- Covers the drive of a switch on the outside of a cabinet wall, and lets its handle out at off only.
- Datum: drive axis and the wall's outer face.
- A 27 mm sleeve turns inside it and ends 10 mm out from the wall.
- The handle's tang, 21 x 6 mm, plugs into the sleeve; its shoulders lie 9 mm out. Its neck, 15 x 6 mm, turns in this part.
- At off the tang's width lies 135 degrees round from the first bolt; at on, a quarter turn away.
- The handle's hub, 33 mm across, begins 12.5 mm out.
- Three M5 bolts on a 75 mm circle.
- A hand may pull the handle with 100 N at on. 50,000 a year.

The shoulders have to turn behind something that stands outside the wall, so the disc is drawn into a dish. Its top lies 10.5 mm out on the inside, 0.5 mm past the sleeve and 1.5 mm past the shoulders. With 1.5 mm sheet the outside is at 12 mm, which leaves 0.5 mm to the hub.

DC01 draws well. The dish narrows from 44 to 31 mm with a sloping wall and a 3 mm inner radius at the top, and is pierced after drawing so that the holes stay true. Zinc plating follows.

The keyhole is a 17 mm round with a 22 x 7 mm slot across it, set at the tang's off angle. The neck's corners sweep 16.2 mm, so it turns freely. Away from off, the 21 mm shoulders overlap the round by 2 mm a side and hold the handle in. The slot lies wholly in the flat top. The rim is 90 mm across, 4.75 mm beyond the bolt holes.

The model, in FreeCAD:

```python
"""Dished disc."""

import math

import FreeCAD as App
import Part
from FreeCAD import Vector

SWING = 90
DISC_D = 90
DISC_T = 1.5
DISC_PCD = 75
DISC_HOLE = 5.5
DISH_FOOT_D, DISH_TOP_D, DISH_H, DISH_R = 44, 31, 10.5, 3
KEYHOLE_D = 17
TANG_W = 21
TANG_T = 6
TANG_TURN = 45

Z = Vector(0, 0, 1)


def keyhole():
    """Lets the tang through at 0 only."""
    height = DISH_H + DISC_T
    length, width = TANG_W + 1, TANG_T + 1
    hole = Part.makeCylinder(KEYHOLE_D / 2, height)
    slot = Part.makeBox(length, width, height, Vector(-length / 2, -width / 2, 0))
    return hole.fuse(slot).rotated(Vector(), Z, TANG_TURN + SWING)


def dish_line(rim, up):
    """The sheet's line at the distance up from its underside, as edges from the axis to the rim."""
    slope = math.atan2(DISH_H, (DISH_FOOT_D - DISH_TOP_D) / 2)
    k = math.tan(slope / 2)
    down = Vector(math.cos(slope), 0, -math.sin(slope))
    middle = Vector(math.sin(slope / 2), 0, math.cos(slope / 2))

    top = Vector(DISH_TOP_D / 2 + up * k, 0, DISH_H + up)
    top_r = DISH_R + up
    top_start = top - Vector(top_r * k, 0, 0)
    top_mid = top_start - Vector(0, 0, top_r) + middle * top_r
    top_end = top + down * (top_r * k)

    foot = Vector(DISH_FOOT_D / 2 + up * k, 0, up)
    foot_r = DISH_R + DISC_T - up
    foot_start = foot - down * (foot_r * k)
    foot_end = foot + Vector(foot_r * k, 0, 0)
    foot_mid = foot_end + Vector(0, 0, foot_r) - middle * foot_r

    return [
        Part.LineSegment(Vector(0, 0, DISH_H + up), top_start).toShape(),
        Part.Arc(top_start, top_mid, top_end).toShape(),
        Part.LineSegment(top_end, foot_start).toShape(),
        Part.Arc(foot_start, foot_mid, foot_end).toShape(),
        Part.LineSegment(foot_end, Vector(rim, 0, up)).toShape(),
    ]


def dish_section(rim):
    """The dished disc's sheet, from its axis out to the radius rim."""
    edges = dish_line(rim, 0)
    edges.append(Part.LineSegment(Vector(rim, 0, 0), Vector(rim, 0, DISC_T)).toShape())
    edges.extend(reversed(dish_line(rim, DISC_T)))
    edges.append(Part.LineSegment(Vector(0, 0, DISH_H + DISC_T), Vector(0, 0, DISH_H)).toShape())
    return Part.Face(Part.Wire(edges))


disc = dish_section(DISC_D / 2).revolve(Vector(), Z, 360)
disc = disc.cut(keyhole())
for i in range(3):
    hole = Part.makeCylinder(DISC_HOLE / 2, DISH_H + DISC_T, Vector(DISC_PCD / 2, 0, 0))
    disc = disc.cut(hole.rotated(Vector(), Z, i * 120))

result = disc
Part.show(result)
```
